On each arm of our washing drone, a speed controller of less than 1 kg rides on a 3 mm aluminium plate above the arm's tube. The motor's mount carries the plate's outer end. This part carries its inner end.

- The tube is carbon, 50 mm outside with a 2 mm wall. It must not be drilled for this.
- The plate's underside lies 28 mm above the tube's axis.
- Two countersunk M4 x 10 screws come down through the plate, 22 mm to each side of the axis and 187 mm inboard of the motor.
- The plate ends 214 mm inboard of the motor. A 28 mm hole in the tube's top, centred at 164 mm, must stay open for a plug.

Expect rotor vibration and constant spray. 1,200 are needed yearly.

Since the tube can't be drilled, the part grips it: a slit ring with a flat saddle on top. It is milled from 6061, tumbled and anodised.

The saddle is 56 mm wide, and its top lies 28 mm above the axis, which leaves 3 mm over the tube. Its two M4 threads are 8.2 mm deep for the 7 mm of screw below the plate. They stand 22 mm out, where the round tube has dropped away enough to leave metal under them.

The width is 18 mm. Centred on the screws at 187 mm, the strap ends at 178 mm, just at the edge of the plug's hole.

Below the tube the 3 mm ring ends in two 6 mm lugs with a 3.4 mm gap. A single M4 screw closes them, with its thread in one lug. The ring spreads its force round the thin tube.

The part in CadQuery (millimetres):

```python
"""ESC strap. The tube's axis is Z, with the motor toward +Z; +Y, here called AFT, is up. The origin lies on that axis, 187 mm inboard of the motor."""

import cadquery as cq

TUBE_D = 50
SADDLE_TOP = 28
STRAP_W = 18
STRAP_WALL = 3
STRAP_SCREW_Y = 22
LUG_SLIT, LUG_T, LUG_H, LUG_EDGE = 3.4, 6, 12, 5.5
SIDES = (-1, 1)
COARSE = {3: 0.5, 4: 0.7, 5: 0.8, 6: 1, 8: 1.25}
CLEARANCE = {3: 3.4, 4: 4.5, 5: 5.5, 6: 6.6, 8: 9}

SCREW = 4
TAP_DEPTH = 8.2

outer = TUBE_D / 2 + STRAP_WALL
lug_end = outer + LUG_H
lug_w = LUG_SLIT + 2 * LUG_T

lugs = (
    cq.Workplane("XY")
    .box(lug_w, lug_end, STRAP_W)
    .translate((0, -lug_end / 2, 0))
    .edges("|Z and <Y")
    .fillet(1.5)
)

# Saddle above, half ring below
strap = (
    cq.Workplane("XY", origin=(0, 0, -STRAP_W / 2))
    .moveTo(-outer, SADDLE_TOP)
    .lineTo(outer, SADDLE_TOP)
    .lineTo(outer, 0)
    .threePointArc((0, -outer), (-outer, 0))
    .close()
    .extrude(STRAP_W)
    .union(lugs)
)

# Where the lugs meet the ring
strap = (
    strap.edges("|Z")
    .edges(cq.selectors.BoxSelector((-10, -outer, -1), (10, -outer + 5, 1)))
    .fillet(3.2)
)

bore = cq.Workplane("XY").cylinder(STRAP_W + 2, TUBE_D / 2)
slit = cq.Workplane("XY").box(LUG_SLIT, 2 * TUBE_D, STRAP_W + 2).translate((0, -TUBE_D, 0))
strap = strap.cut(bore).cut(slit)

# Across the lugs: clearance in the right one, thread in the left one
across = cq.Workplane("YZ", origin=(0, -(lug_end - LUG_EDGE), 0))
strap = strap.cut(across.circle(CLEARANCE[SCREW] / 2).extrude(lug_w / 2 + 0.5))
strap = strap.cut(across.circle(SCREW / 2).extrude(-(lug_w / 2 + 0.5)))

# Tapped holes in the saddle, with the tap drill running on below the thread
saddle = cq.Workplane("XZ", origin=(0, SADDLE_TOP, 0)).pushPoints([(s * STRAP_SCREW_Y, 0) for s in SIDES])
tap_drill = round(SCREW - COARSE[SCREW] + 0.01, 1)
strap = strap.cut(saddle.circle(SCREW / 2).extrude(TAP_DEPTH))
strap = strap.cut(saddle.circle(tap_drill / 2).extrude(TAP_DEPTH + 2.5 * COARSE[SCREW]))

result = strap
```
